- Brings ink to a fountain pen's nib, lets air back and catches surplus ink. Distances run from the nib's point.
- Nib: lies on the feed. Its shank is 6 mm outside and 0.38 mm thick, with edges 1.7 mm above the axis, and ends at 20.5. Ahead of the shank it is curved to a round form, 5 mm across outside at the point, 6.5 mm at 8 and 6 mm at 12. The slit runs back to 7.5.
- Grip: from 12, bore 5.96 mm to 20.5, narrowing to 5.75 mm at 30.5, then a step to 4.5 mm.
- Behind it: a washer with a 4.2 mm hole, then a 3.4 mm hole from 40 to 41.5, where the piston's face arrives.
- Ink: 0.045 N/m; column about 32 mm, nib down. A warm hand drives out about 0.075 mL.
- Must pull out for cleaning.
- This shop's moulds do not fill free-standing walls under about 1 mm.
- 10,000 a year.

Capillary gaps do all the work. A 0.12 mm groove carries ink from the heel to the slit and is open to every slot. Air enters under the fins and crosses a weir 0.3 mm wide and 0.25 mm deep, which opens at 58 mm of ink, safely above the 32 mm column.

Fifteen slots hold about 0.09 mL. They narrow from 0.45 mm near the nib to 0.2 mm at 27 mm up. By 2 × 0.045 × cos 30° / width they hold 18 and 40 mm of ink, so each stays full at its own height; at 0.45 mm throughout, the upper ones would drain.

These sums need wetting at about 30°, so the ABS is plasma-etched. Its mould splits along the axis, which leaves the slots open to the pull, with fins 1.1 mm thick.

Two ribs and a ring, 0.06 mm over their bores, hold it by friction. The heel ends at 41.1, short of the piston.

The model, in FreeCAD:

```python
"""Feed."""

from math import radians, sin, tan

import FreeCAD as App
import Part
from FreeCAD import Vector

PLAY = 0.2
LEAD_IN = 0.4
GRIP_AT = 12
BARREL_AT = 32
NIB_D = 6
NIB_W = 6.5
NIB_SHOULDER = 8
POINT_R = 2.5
POINT_W = 0.8
NIB_T = 0.38
NIB_IN, SHANK_EDGE, NIB_TIGHT = 8.5, 1.7, 0.04  # the shank leaves its die at NIB_D, and the feed wedges it
BITE, RING_W = 0.06, 0.6  # two ribs and a ring hold the feed by friction, and crush before they strain the grip
FEED_AT, FEED_IN, FEED_BORE, FEED_SEAT, HEEL_D, HEEL_AT = 2.5, 18.5, 5.75, 4.5, 2.8, 37.5
SLOTS, SLOT_AT, SLOT_WS = 15, 7.1, (0.45, 0.2)  # hold 0.09 mL of surplus ink nib down: the higher, the finer
FIN_T = 1.1  # thinner fins don't fill in the mould
SPINE_W, SPINE_Y, VENT_Y, CROSS_W = 1.1, 2, 1.8, 0.7  # air passes under the fins and rises behind them
WEIR_W, WEIR_L, AIR_W, HEEL_FLOOR = 0.3, 1.4, 0.8, 0.6  # the weir lets air in at a suction of 58 mm of ink, 32 above the point
INK_W, INK_DEPTH = 0.12, 0.5  # a capillary from the heel to the slit, open to every slot
BEAK_Y, BEAK_SLOPE, BEAK_TAPER = 2, 32, 16
WALL_Z = 8
WALL_T = 1.5
GRIP_BORE, WEIR_AT = NIB_D - NIB_TIGHT, GRIP_AT + FEED_IN
TANK_Z = WALL_Z + WALL_T
FEED_END = BARREL_AT + TANK_Z - 2 * PLAY


def half(*points):
    """A half section through (diameter, z) points, revolved about Z."""
    section = [Vector(0, d / 2, z) for d, z in points]
    face = Part.Face(Part.makePolygon(section + section[:1]))
    return face.revolve(Vector(0, 0, 0), Vector(0, 0, 1), 360)


def nib_body(inset=0):
    """The solid form that the nib is curved to, smaller by inset."""
    point = Vector(0, inset - POINT_R, 0)
    shoulder = Vector(0, inset - NIB_W / 2, NIB_SHOULDER)
    neck = Vector(0, inset - NIB_D / 2, GRIP_AT)
    end = GRIP_AT + NIB_IN
    arc = Part.Arc(point, shoulder, neck).toShape()
    lines = Part.makePolygon([neck, Vector(0, neck.y, end), Vector(0, 0, end), Vector(0, 0, 0), point])
    face = Part.Face(Part.Wire([arc] + lines.Edges))
    return face.revolve(Vector(0, 0, 0), Vector(0, 0, 1), 360)


def prism(points, reach):
    """A side profile through (y, z) points, extruded by reach each way along X."""
    profile = [Vector(-reach, y, z) for y, z in points]
    return Part.Face(Part.makePolygon(profile + profile[:1])).extrude(Vector(2 * reach, 0, 0))


shank, ring, plug = GRIP_AT + NIB_IN, WEIR_AT + WEIR_L, FEED_SEAT - PLAY / 2
rib = (GRIP_BORE + BITE) / 2 * sin(radians(45))
slots = [SLOT_WS[0] + (SLOT_WS[1] - SLOT_WS[0]) * i / (SLOTS - 1) for i in range(SLOTS)] + [CROSS_W]
vent_end = SLOT_AT + SLOTS * FIN_T + sum(slots)
air = [(SPINE_Y, vent_end), (SPINE_Y, ring), (HEEL_FLOOR, HEEL_AT - 1), (HEEL_FLOOR, FEED_END)]
ink = [(SPINE_Y + INK_DEPTH, FEED_AT + 1), (SPINE_Y - INK_DEPTH, SLOT_AT), *((y - INK_DEPTH, z) for y, z in air[1:])]

feed = half(
    (0, GRIP_AT), (GRIP_BORE - PLAY, GRIP_AT), (GRIP_BORE - PLAY, shank), (FEED_BORE - PLAY, WEIR_AT), (plug, WEIR_AT),
    (FEED_SEAT + BITE, ring - RING_W), (FEED_SEAT + BITE, ring), (plug, ring + LEAD_IN), (plug, HEEL_AT - 1), (HEEL_D, HEEL_AT),
    (HEEL_D, FEED_END), (0, FEED_END),
)

# the nib's bed
feed = feed.cut(Part.makeBox(NIB_W, NIB_W, shank, Vector(-NIB_W / 2, SHANK_EDGE - PLAY / 2, 0)))
feed = feed.fuse(nib_body(NIB_T))

# a block whose two corners stand out as crush ribs
feed = feed.fuse(
    prism([(0, GRIP_AT), (0, shank), (0.5 - rib, shank), (-rib, shank - 1), (-rib, GRIP_AT)], rib)
).removeSplitter()

length = FEED_END - FEED_AT
slope, taper = length * tan(radians(BEAK_SLOPE)), length * tan(radians(BEAK_TAPER))
feed = feed.common(
    prism([(BEAK_Y, FEED_AT), (NIB_W, FEED_AT), (NIB_W, FEED_END), (BEAK_Y - slope, FEED_END)], NIB_W)
)
# the beak tapers under the tines
beak = Part.makePolygon([
    Vector(-POINT_W, -NIB_W, FEED_AT),
    Vector(POINT_W, -NIB_W, FEED_AT),
    Vector(POINT_W + taper, -NIB_W, FEED_END),
    Vector(-POINT_W - taper, -NIB_W, FEED_END),
    Vector(-POINT_W, -NIB_W, FEED_AT),
])
feed = feed.common(Part.Face(beak).extrude(Vector(0, 2 * NIB_W, 0)))

for i, width in enumerate(slots):
    z = SLOT_AT + i * FIN_T + sum(slots[:i])
    spine = Part.makeBox(SPINE_W, 2 * SPINE_Y, width, Vector(-SPINE_W / 2, -SPINE_Y, z))
    feed = feed.cut(Part.makeCylinder(NIB_W, width, Vector(0, 0, z)).cut(spine))

feed = feed.cut(Part.makeBox(SPINE_W, NIB_W, vent_end, Vector(-SPINE_W / 2, -VENT_Y - NIB_W, 0)))

for width, floor in ((INK_W, ink), (WEIR_W, air[:2]), (AIR_W, air[1:])):
    feed = feed.cut(prism([*floor, (NIB_W, floor[-1][1]), (NIB_W, floor[0][1])], width / 2))

result = feed.removeSplitter()
Part.show(result)
```
